Two sprung rods in each precision balance give way when someone leans on the pan, so we need 4,000 a year. Heights are from the flat seat on the aluminium yoke where the rod rests.

- Yoke: upright guide bore, 9 mm wide, running 8.5 mm down from the seat.
- Spring under the yoke: 10 mm inside, 31.6 mm free, 27 mm fitted, 75 N/mm. It draws the rod down with 345 N.
- Under the spring: M8 washer 1.6 mm thick, M8 lock nut 9.2 mm high.
- A level 4 mm pin crosses the rod 9 mm up. Slotted tongues of the pan frames lift this pin by 0.7 mm in an overload. They leave a 9 mm gap for the rod and start 2 mm up.
- The roof is 20.5 mm up, the base floor 72 mm down.

After every overload the rod must return to the same seat. The air is indoor and sometimes damp.

The rod must slide 0.7 mm, seat again and hold 345 + 75 x 0.7 = 398 N. All of it is round except the cross hole, so I turn it from free-cutting steel and zinc plate it against damp. The weakest section, at the cross hole, has about 20 mm²: 398 / 20 = 20 MPa, so strength does not decide the steel.

An 11.5 mm collar rests on the seat. At 1.5 mm thick it stays 0.5 mm below the tongues. The 8 mm head above it has 0.5 mm of air on each side between them. Its cross hole is reamed to 3.97 mm, so the 4 mm pin grips.

Below the collar, 30 mm of shank at 8.9 mm diameter runs in the bore with 0.1 mm of play and keeps the spring centred. The M8 end reaches 49 mm down. With the spring still free, 7 mm stands out under the washer, enough for the nut to catch before it compresses anything.

The part in build123d (millimetres):

```python
"""Pull rod. Its origin is the shoulder that the spring draws onto the yoke."""

from build123d import *

PIVOT_Z = 98
ROD_SEAT_Z = 89
ROD_D = 8.9
ROD_L = 49
ROD_END = 19
ROD_COLLAR_D, ROD_COLLAR_H, ROD_HEAD_D, ROD_HEAD_H = 11.5, 1.5, 8, 15
UP = (0, 0, 1)
DOWN = (0, 0, -1)
BACK = (0, 1, 0)


def drill(points, way, d, depth):
    with Locations(*[seat(p, way) for p in points]):
        Cylinder(d / 2, depth, align=ON_END, mode=Mode.SUBTRACT)


def seat(point, way=UP):
    return Plane(point, z_dir=way).location


def level(part, z):
    """The edges that lie at height z."""
    return [e for e in part.edges() if all(abs((e @ t).Z - z) < 1e-3 for t in (0, 0.5, 1))]


ON_END = (Align.CENTER, Align.CENTER, Align.MIN)

with BuildPart() as rod:
    Cylinder(ROD_COLLAR_D / 2, ROD_COLLAR_H, align=ON_END)
    Cylinder(ROD_HEAD_D / 2, ROD_HEAD_H, align=ON_END)
    with Locations(seat((0, 0, 0), DOWN)):
        Cylinder(ROD_D / 2, ROD_L - ROD_END, align=ON_END)
        Cylinder(4, ROD_L, align=ON_END)
    chamfer(level(rod, ROD_HEAD_H), 0.5)
    chamfer(level(rod, -ROD_L), 1)
    drill([(0, -ROD_HEAD_D, PIVOT_Z - ROD_SEAT_Z)], BACK, 3.97, 2 * ROD_HEAD_D)

result = rod.part
```
